At each end of a robot's vertical slide, a polyurethane buffer stops the carriage if the controls fail. Design what holds the buffer on the column.

- The column's front is a flat wall of 10 mm S355, open to welding.
- The buffer is 63 across with an M10 stud 25 long. Its axis is upright, 55 mm in front of the wall.
- One buffer faces up at the bottom of the slide, the other down at the top.
- Worst force: 12.2 kN along the buffer's axis, from the lift drive's full push and the load's unbalanced weight.
- A dust bellows passes 105 mm in front of the wall.
- 240 a year, two to a robot.

A 12.2 kN push 55 mm from the wall bends the root with 671 N m. A solid length of flat bar, 50 wide and 40 high, takes this at 671,000 / 13,333 = 50 MPa, so no gusset is needed.

The bar is S235, sawn to 85 mm and welded to the wall by its end. That leaves 20 mm to the bellows and puts steel under nearly the whole buffer: its rim overhangs by 6.5 mm at each side and 1.5 at the front.

One M10 thread runs right through, 55 mm from the welded end. The same piece therefore serves at the bottom with its buffer on top, and at the top with its buffer below. The 40 mm height takes the whole 25 mm stud. The thread is cut before welding: on the column it would run along the wall, only 55 mm off, where a drilling machine's head has no room. Its edge lies 50 mm from the welded end, far enough from the heat, and a screw turned into it keeps the spatter out.

The model, in CadQuery:

```python
"""Buffer block."""

import cadquery as cq

COLUMN_FRONT = 125
BUFFER_X = 180
BUFFER_BLOCK = (85, 50, 40)
BUFFER_HOLE_D = 10


def make_lug(size, hole_d, hole_x):
    """A length of bar that is welded on; it starts at x = 0."""
    return (
        cq.Workplane("XY")
        .box(*size, centered=(False, True, False))
        .faces(">Z")
        .workplane(origin=(hole_x, 0, size[2]))
        .hole(hole_d)
    )


# Threads stand at their major diameter
result = make_lug(BUFFER_BLOCK, BUFFER_HOLE_D, BUFFER_X - COLUMN_FRONT)
```
